Joins a robot's upper arm tube to the shoulder joint. Heights count from the joint's port face, positive toward the tube.

The port is 148 mm across. It has a 119 mm bore, 8 mm deep, and ten M6 threads on a 133 mm circle, at ±30, 60, 90, 120 and 150°. At 180° an M3 locking screw points inward at a height of -4.2 mm; its tip ends at radius 57.5 mm and sets the arm's angle.

The aluminium tube is 107.95 mm outside. It starts at 9 mm, and is bored to 102.6 mm over its first 29 mm. A 3 mm pin through its wall, at 0° and a height of 15 mm, must clock it to this part.

Wires run through the middle. The joint bends the arm with up to 330 N m. Splashing water occurs; 1,500 a year are needed.

All the main faces are round, so the part is turned from thick 6061-T6 tube, then drilled and anodised.

A 118.92 mm spigot, 7 mm long, centres it in the port. Its 3.2 mm notch takes the locking screw's tip. The 6 mm flange has ten 6.6 mm holes, and leaves the screw heads clear of the tube for a key.

Welding would soften the T6 tube, so the joint is bonded. A 102.4 mm plug enters the tube for 28 mm with 0.1 mm of glue all round. Bending by 330 N m pulls the outermost glue line with 330,000 / (π x 51.25²) = 40 N per mm of rim. Over 28 mm that is 1.4 MPa, which is little for a structural adhesive.

A collar at 9 mm stops the tube's end. The 3 mm cross hole takes the pin, which holds the angle while the glue sets. A 96 mm bore lets the wires through and leaves the plug a 3.2 mm wall.

The part in build123d (millimetres):

```python
"""Upper arm root flange."""

import math
from build123d import *

SHOULDER_HEIGHT = 127.3
UPPER_ARM = 612
UPPER_ARM_OFFSET = 176
METRIC = {2: (0.4, 1.6, 2.4, 3.8, 1.5, 4), 2.5: (0.45, 2.05, 2.7, 4.5, 2, 5), 3: (0.5, 2.5, 3.4, 5.5, 2.5, 5.5), 4: (0.7, 3.3, 4.5, 7, 3, 7),
          5: (0.8, 4.2, 5.5, 8.5, 4, 8), 6: (1, 5, 6.6, 10, 5, 10), 8: (1.25, 6.8, 8.5, 13, 6, 13)}
PITCH, TAP_DRILL, CLEAR, HEAD, KEY, FLATS = ({d: row[k] for d, row in METRIC.items()} for k in range(6))
LEAD_IN = 0.5
SLIP = 0.08
FOOT_HEIGHT = 38
WALL = 3.5
SPIGOT, SPIGOT_WALL, NOTCH = 7, 2.5, 3.2
BEARING_WIDTH = 7
REAR_WALL = 8.5
SLEEVE_WALL = 4
SHIM = 0.5
STOP_LEDGE = 1
SEAL_PLATE = 5
TUBE_BEARING_FLANGE = 0.8
BOARD = 1.6
COVER = 2.28
PIN_HEAD = 2
STAR_LIFT = 3
STAR_THICK = 1.52
THRUST_WASHER = 0.91
PUSH_ROD = 8.6
DISC_LIFT = 3
MAGNET_THICK = 5
READER_GAP = 0.8
READER_HEIGHT = 4.5
HUB_HEIGHT = 5.5
HUB_LEDGE = 0.8
PLUG_HEIGHT = 10
MOTOR_PLUG, POWER_PLUG = (3, 3.5, 5.5, PLUG_HEIGHT), (2, 4.2, 6.5, PLUG_HEIGHT)  # pins, pitch, depth, height
HEAVY_MOTOR_PLUG, HEAVY_POWER_PLUG = (3, 5.7, 6.5, PLUG_HEIGHT), (2, 5.7, 6.5, PLUG_HEIGHT)


class Barrel:
    """A T-shaped casting. Its axis is z, from the face of the output coupling toward the cap; the side port looks along x."""

    def __init__(self, **sizes):
        self.__dict__.update(sizes)
        self.r = self.d / 2
        self.seam_plane = Plane((0, 0, self.seam - self.r * math.tan(math.radians(self.slant)))).rotated((0, -self.slant, 0))
        self.port = Pos(self.port_x, 0, self.port_z) * Rot(0, 90, 0)
        step = 360 / (self.screws + 2)
        self.screw_angles = [side * step * (k + 1) for side in (1, -1) for k in range(self.screws // 2)]
        self.align_seat = self.port_bore / 2 - 2 + self.align_length


class Module(Barrel):
    """One size of joint module, with the levels of its parts stacked up from the output face."""

    def __init__(self, **sizes):
        super().__init__(**sizes)
        self.twist = math.degrees(self.key_travel / (self.circle / 2))
        self.front_bearing_z = self.hub_z - BEARING_WIDTH - 1
        self.wave_z = self.front_bearing_z - SHIM - self.wave["high"]
        self.wave_d = self.bearing[1] - 2 * STOP_LEDGE - 0.4
        self.ring_z = self.hub_z + self.spline_width
        self.key_z = (self.front_bearing_z + BEARING_WIDTH + self.ring_z) / 2
        self.generator_d = self.bearing[0] + 2
        self.pilot_d = self.pitch_d + 5
        self.seat_z = self.ring_z + self.ring_width + self.brim
        self.stack_z = self.seat_z + SEAL_PLATE + 1 + self.coil
        self.rear_z = self.stack_z + self.stack + self.coil + 1
        self.deck_z = self.rear_z + REAR_WALL
        self.board_z = self.deck_z + self.post_height
        self.parts_z = self.board_z + BOARD
        self.rod_z = round(self.parts_z - PUSH_ROD, 2)  # one solenoid serves all sizes: its rod ends here, and the pin is seated and sized to meet it
        self.pin_z = min(self.deck_z, self.rod_z - PIN_HEAD)
        self.star_z = self.pin_z + STAR_LIFT
        self.clutch_z = self.star_z - THRUST_WASHER
        self.springs_z = self.star_z + STAR_THICK + THRUST_WASHER + self.clutch["high"]
        self.clip_z = self.springs_z + self.clutch["high"] + THRUST_WASHER
        self.disc_z = self.parts_z + DISC_LIFT
        self.shaft_end = self.disc_z + HUB_HEIGHT - HUB_LEDGE
        self.cover_z = self.parts_z + self.standoffs[0]
        self.magnet_z = self.cover_z - READER_HEIGHT - READER_GAP - MAGNET_THICK
        self.tube_end = self.cover_z + COVER + TUBE_BEARING_FLANGE + LEAD_IN
        self.cap_z = self.cover_z + COVER + self.standoffs[1]
        self.sleeve_r = self.stator_d / 2 + SLEEVE_WALL
        self.pin_r = self.sleeve_r + 2
        self.board_r = self.post_r + 4.5
        self.hub_d = self.tail_d + 7
        self.disc_r = self.hub_d / 2 + 6
        self.riser_x = self.board_r - 3.5  # where the wires pass the board
        self.plug_r = self.riser_x - 2 * self.arch
        self.reader_r = self.tube_bearing[1] / 2 + 4.5
        self.sensor_plug_r = self.board_r - 10
        self.deck_r = self.pin_r - 0.5  # the star turns over this face
        self.face_r = self.r - WALL - 1  # posts and lugs are faced out to here
        self.window_x = self.bearing[1] / 2 + 3
        self.motor_plug, self.power_plug = (HEAVY_MOTOR_PLUG, HEAVY_POWER_PLUG) if self.heavy else (MOTOR_PLUG, POWER_PLUG)

    def connector(self, use):
        return f"{'heavy ' * (self.heavy and use in ('motor', 'power'))}{use} connector".capitalize()


LARGE = Module(
    name="Large", d=150, rim=4.5, barrel_z=14, seam=166, slant=13, blend=10, top=181, tilt=6, edge=8, lean=4, dome=5,
    port_d=148, port_z=SHOULDER_HEIGHT - FOOT_HEIGHT, port_x=UPPER_ARM_OFFSET - SHOULDER_HEIGHT + FOOT_HEIGHT, post_r=62,
    port_bore=119, port_flange=18, circle=133, screws=10, screw=6, screw_length=16, thread=12, keyhole=12.2, key_travel=10, align_length=12,
    gear=32, gear_d=142, gear_circle=132, gear_screw=5, gear_screw_length=35, ring_width=23.5, race_d=114, brim=3.5, bulkhead=15,
    hub_z=9, pitch_d=81, spline_d=110, spline_width=14, spline_circle=100, spline_screws=12, spline_screw_length=30,
    stator_d=85, stack=35, coil=5.5, air_d=63, rotor_bore=51, motor_wire=2.8, window=22, arch=8.5, post_height=18, standoffs=(20, 8),
    bearing=(40, 52), seal=(45, 52), tail_d=35, clip=(1.5, 33), tab=1.3, shaft_bore=29, key_length=12, tube_d=22.225, tube_bore=16.1, tube_bearing=(20, 27),
    wave=dict(bore=42, thick=0.7, waves=4, high=2, free=3.3, newtons=280), clutch=dict(thick=1, high=1.25, free=2, newtons=950),
    motor="3.5 N m, 48 V, 20 A, 2100 rpm", amps=20, peak_amps=24, heavy=True, rated=280, peak=330, speed=120,
    grams=dict(flexspline=230, spline=450, generator=300, outer=950, inner=880, stack=495, windings=165, rotor=275, bearing=33))
MEDIUM = Module(
    name="Medium", d=120, rim=3.5, barrel_z=10, seam=130, slant=14, blend=8, top=143, tilt=6, edge=7, lean=4, dome=4,
    port_d=116, port_z=70, port_x=70, post_r=49,
    port_bore=95, port_flange=14, circle=106, screws=10, screw=4, screw_length=12, thread=9, keyhole=8.6, key_travel=8, align_length=10,
    gear=25, gear_d=110, gear_circle=102, gear_screw=4, gear_screw_length=30, ring_width=19, race_d=88, brim=3.5, bulkhead=14,
    hub_z=8, pitch_d=63, spline_d=85, spline_width=10, spline_circle=77, spline_screws=12, spline_screw_length=25,
    stator_d=70, stack=25, coil=5, air_d=51, rotor_bore=40, motor_wire=2.4, window=22, arch=7.5, post_height=8, standoffs=(20, 6),
    bearing=(30, 42), seal=(35, 42), tail_d=25, clip=(1.2, 23.9), tab=0.9, shaft_bore=21, key_length=8, tube_d=19.05, tube_bore=13, tube_bearing=(17, 23),
    wave=dict(bore=33, thick=0.5, waves=4, high=1.8, free=3.1, newtons=180), clutch=dict(thick=0.8, high=1.05, free=1.7, newtons=600),
    motor="1.7 N m, 48 V, 14 A, 3100 rpm", amps=14, peak_amps=16, heavy=True, rated=137, peak=150, speed=180,
    grams=dict(flexspline=130, spline=190, generator=130, outer=460, inner=420, stack=262, windings=95, rotor=148, bearing=26))


class Tube:
    """An arm tube, bored at both ends, bonded on a screwed flange at its root and a keyhole flange at its tip, and clocked to each by a pin."""

    def __init__(self, name, d, wall, axes, root, tip, flange, screw_length, collar):
        self.name, self.d, self.wall, self.root, self.tip = name, d, wall, root, tip
        self.flange, self.screw_length = flange, screw_length
        self.span = axes - root.port_x - tip.port_x
        self.start, self.end = flange + 3, tip.barrel_z + collar
        self.length = self.span - self.start - self.end
        self.seat_r = d / 2 - wall + TUBE_SKIM
        self.plug_r = self.seat_r - TUBE_BOND


TUBE_LAP, TUBE_BOND, TUBE_SKIM = 28, 0.1, 0.5
TUBE_PIN, TUBE_PIN_LENGTH, TUBE_PIN_AT = 3, 6, 6
UPPER_TUBE = Tube("Upper arm", 107.95, 3.175, UPPER_ARM, LARGE, MEDIUM, flange=6, screw_length=16, collar=12)


def around(radius, angles, z=0):
    return [Rot(0, 0, angle) * Pos(radius, 0, z) for angle in angles]


def chamfered(points):
    """The corners of an outline; a third number on a corner is its chamfer."""
    out = []
    for k, (r, z, *size) in enumerate(points):
        for other in (points[k - 1], points[(k + 1) % len(points)]) if size else ():
            share = size[0] / math.dist((r, z), other[:2])
            out.append((r + (other[0] - r) * share, z + (other[1] - z) * share))
        out += [] if size else [(r, z)]
    return out


def half_section(points):
    """The sketch of a round piece, from its corners (radius, height)."""
    with BuildSketch(Plane.XZ) as sketch:
        with BuildLine():
            Polyline(*chamfered(points), close=True)
        make_face()
    return sketch.sketch


def notch(j):
    """The sketch of the notch in a spigot that the alignment screw enters."""
    with BuildSketch() as sketch:
        with Locations((-(j.port_bore - SPIGOT_WALL) / 2, 0)):
            Rectangle(SPIGOT_WALL + 1, NOTCH)
    return sketch.sketch


def pin_place(t, z):
    """Where a clocking pin enters an arm tube's skin."""
    return Pos(t.d / 2, 0, z) * Rot(0, 90, 0)


def root_flange_profile(t):
    j = t.root
    spigot, mouth, bore = (j.port_bore - SLIP) / 2, j.port_bore / 2 - SPIGOT_WALL, round(t.plug_r - 3)
    return [(mouth, -SPIGOT, 0.3), (spigot, -SPIGOT, LEAD_IN), (spigot, 0), (j.port_d / 2, 0, 0.3), (j.port_d / 2, t.flange, 1), (t.d / 2, t.flange, 2.5), (t.d / 2, t.start),
            (t.plug_r, t.start), (t.plug_r, t.start + TUBE_LAP, 1), (bore, t.start + TUBE_LAP, 0.3), (bore, 0, 1), (mouth, 0)]


def way(frame, x=0, y=0, z=1):
    return [round(v, 7) for v in ((frame * Pos(x, y, z)).position - frame.position).normalized()]


def step(names, frame, travel):
    """A step of assembly along the frame's z; with a negative travel it comes from below."""
    return {"put": [names] if isinstance(names, str) else names, "from": way(frame, z=math.copysign(1, travel)), "travel": abs(travel)}


t = UPPER_TUBE

with BuildPart() as flange:
    revolve(half_section(root_flange_profile(t)), Axis.Z)
    with Locations(around(t.root.circle / 2, t.root.screw_angles)):
        Hole(CLEAR[t.root.screw] / 2)
    extrude(notch(t.root), amount=-SPIGOT, mode=Mode.SUBTRACT)
    with Locations(pin_place(t, t.start + TUBE_PIN_AT)):
        Hole(TUBE_PIN / 2, 2 * TUBE_PIN_LENGTH)

result = flange.part
```
